A motor controller has to live under each motor of a drone, and the motor stands on top of it. Datum: motor axis, x outward along the arm; heights from the clamp below.

- Below: clamp with a flat top, 35 wide, from x = −50 to 58; M3 threads at (−36, ±13) and (44, ±13); 4 mm dowel holes at x = −40 and 38. The dowels must stay in this part.
- Leads come up at x = −73 through a 32 x 14 oval grommet.
- Controller: board 98 x 31 x 1.6, M3 holes at x = ±27; 9 tall from the board's underside, with a 20 wide motor socket that reaches x = 58. Transistors hang 1 mm below it, over a 44 x 28 x 1.5 thermal pad that needs about 20% squeeze.
- Above: 3 mm motor plate, M3 screws at (±57, ±17). The heads of the motor's four M4 screws hang 2.2 mm below it at (±19, ±11), over bare board.
- Load: 110 N thrust, 5.2 N m torque.
- The controller passes up to 50 A at 44 V and must shed its heat. Dust and drizzle; the board is coated.
- 400 a year.

Heat and motor load both pass through this box, so it is metal: 6061-T6, milled from solid and anodised black. Four hundred a year don't call for a casting die.

Two bosses hold the board 2.2 mm above the floor. With 1 mm transistors that leaves 1.2 mm for the 1.5 mm pad, a 20% squeeze, and the heat goes into the 2.5 mm floor and the clamp. Board underside at 4.7 mm plus 9 mm of parts makes 13.7 mm, hence the 14 mm height.

Walls are 1.5 mm along the board. Towards the ends the pocket narrows to 23 mm and leaves metal for the lid screws' threads. The inboard end widens to 44 mm round the leads. Pocket corners have a 2.6 mm radius, for a 5 mm cutter. The dowel holes are 3.99 mm, a press fit. The floor screws are countersunk, so they stay clear of the board. The lid has no seal: some drizzle can creep in, and the board relies on its coating.

The model, in CadQuery:

```python
"""Controller housing."""

import cadquery as cq

MOTOR_X = 615
PITCH = {2.5: 0.45, 3: 0.5, 4: 0.7, 6: 1.0}
CLEAR = {2.5: 2.9, 3: 3.4, 4: 4.5, 6: 6.6}
SINK_RATIO = 2.24  # ISO 10642 head over thread
CABLE_SLOT_X, CABLE_SLOT = 542, (32, 14)
MCLAMP_X = 4
BOX_SCREWS = [(MCLAMP_X + i * 40, j * 13) for i in (-1, 1) for j in (-1, 1)]
BOX_DOWELS = [(-40, 0), (38, 0)]
DOWEL_PRESS = 3.99
BOX_FROM, BOX_WIDE_TO, BOX_TO, BOX_W, BOX_WAIST, BOX_H, BOX_FLOOR, BOX_WALL = -95, -68, 62, 44, 38, 14, 2.5, 1.5
LID_SCREWS = [(i * 57, j * 17) for i in (-1, 1) for j in (-1, 1)]
BOX_BOSS_D = 10
ESC_SCREW_X = 27
ESC_BOSS_D = 7
ESC_BOSS_H = 2.2
POCKET_END, POCKET_NECK, POCKET_R = 51, 11.5, 2.6


def box_outline():
    lid_x, lid_y = LID_SCREWS[-1]
    half = [(BOX_FROM, BOX_W / 2), (BOX_WIDE_TO, BOX_W / 2), (BOX_WIDE_TO + 3, BOX_WAIST / 2),
            (lid_x, BOX_WAIST / 2), (lid_x, lid_y), (BOX_TO, lid_y)]
    bosses = cq.Workplane("XY").pushPoints(LID_SCREWS).circle(BOX_BOSS_D / 2).extrude(BOX_H)
    return (
        cq.Workplane("XY")
        .polyline([(x, -y) for x, y in half] + half[::-1])
        .close()
        .extrude(BOX_H)
        .union(bosses)
        .edges("|Z")
        .filter(lambda e: abs(abs(e.Center().y) - BOX_WAIST / 2) < 0.01)
        .fillet(3)
        .edges("|Z")
        .edges("<X")
        .fillet(2)
    )


def box_pocket():
    inner, near, far = BOX_WAIST / 2 - BOX_WALL, BOX_FROM + BOX_WALL, BOX_TO - BOX_WALL
    half = [(near, BOX_W / 2 - BOX_WALL), (BOX_WIDE_TO - 1, BOX_W / 2 - BOX_WALL), (BOX_WIDE_TO - 1, POCKET_NECK), (-POCKET_END, POCKET_NECK), (-POCKET_END, inner),
            (POCKET_END, inner), (POCKET_END, POCKET_NECK), (far, POCKET_NECK)]
    return (
        cq.Workplane("XY", origin=(0, 0, BOX_FLOOR))
        .polyline([(x, -y) for x, y in half] + half[::-1])
        .close()
        .extrude(BOX_H)
        .edges("|Z")
        .fillet(POCKET_R)
    )


floor = cq.Workplane("XY", origin=(0, 0, BOX_FLOOR))
top = cq.Workplane("XY", origin=(0, 0, BOX_H))
esc_screws = [(-ESC_SCREW_X, 0), (ESC_SCREW_X, 0)]

esc_bosses = cq.Workplane("XY").pushPoints(esc_screws).circle(ESC_BOSS_D / 2).extrude(BOX_FLOOR + ESC_BOSS_H)
cable_slot = cq.Workplane("XY").center(CABLE_SLOT_X - MOTOR_X, 0).slot2D(*CABLE_SLOT).extrude(BOX_FLOOR)

part = box_outline().cut(box_pocket()).union(esc_bosses).cut(cable_slot)
part = part.copyWorkplane(top).pushPoints(esc_screws).hole(3)
part = part.copyWorkplane(top).pushPoints(BOX_DOWELS).hole(DOWEL_PRESS)
part = part.copyWorkplane(floor).pushPoints(BOX_SCREWS).cskHole(CLEAR[3], 3 * SINK_RATIO, 90)
# blind M3 threads, 8 deep, drilled two pitches deeper
part = part.copyWorkplane(top).pushPoints(LID_SCREWS).cboreHole(3 - PITCH[3], 3, 8, 8 + 2 * PITCH[3])

result = part
```
